Provide a carrier for printed notices on the side of a motor, readable from where the rating plate is read.

It goes on a painted steel cylinder of 82.5 mm radius. The free area runs from 42 to 137 mm behind the mounting face, and from 32° to 90° round from the top. Beyond it lie the shell's edge, the rating plate, the terminal box and another small marking.

The surface may reach about 100 °C and gets dust, splash and wiping. There is no mechanical load. It must not lift at the edges, and air blows along the shell all the time. 20,000 a year.

With no load to carry, a thin film that follows the cylinder is all this needs. It is adhesive polyester, 0.25 mm thick, which bends to the 82.5 mm radius and stands the warmth and wiping.

The shape is a plain disc, 76 mm across. A round edge has no corners for the air stream to lift. The free area measures 95 mm along the motor and about 83 mm round it, so the disc leaves 19 mm along and about 7 mm round in all for placing by hand. As placed now, with its middle 58.5° round from the top, only about 0.2 mm of those 7 mm lies on the terminal box's side, too little for a hand. Its middle should move to 61°, which leaves over 3 mm on each side.

It is die-cut flat and takes the curve as it is pressed on. The printing is still to be set, so the disc is blank, and adhesion at 100 °C is to be tested.

The part in FreeCAD (millimetres):

```python
"""Large label.

Drawn about the motor's axis (z), with the label's middle at z = 0 on the +x side.
On the motor its middle lies 89 mm behind the mounting face and 58.5 degrees round
from the top: the first two numbers of LARGE_LABEL, which the shape does not use.
"""

from math import cos, radians, sin

import FreeCAD as App
import Part
from FreeCAD import Vector

SHELL_R = 82.5
LARGE_LABEL = (-89, 58.5, 76)
LABEL_FILM = 0.25


def polar(r, angle):
    return r * cos(radians(angle)), r * sin(radians(angle))


def ring(inner, outer, z0, z1):
    base = Vector(0, 0, z0)
    body = Part.makeCylinder(outer, z1 - z0, base).cut(Part.makeCylinder(inner, z1 - z0, base))
    # Seam on the -x side, clear of the label
    return body.rotated(Vector(0, 0, 0), Vector(0, 0, 1), 180)


d = LARGE_LABEL[2]

points = [Vector(0, SHELL_R * sin(u / SHELL_R), v) for u, v in (polar(d / 2, a) for a in range(0, 360, 15))]
outline = Part.BSplineCurve()
outline.interpolate(Points=points, PeriodicFlag=True)

film = Part.Face(Part.Wire([outline.toShape()])).extrude(Vector(2 * SHELL_R, 0, 0))
film = film.common(ring(SHELL_R, SHELL_R + LABEL_FILM, -d, d))

result = film
Part.show(result)
```
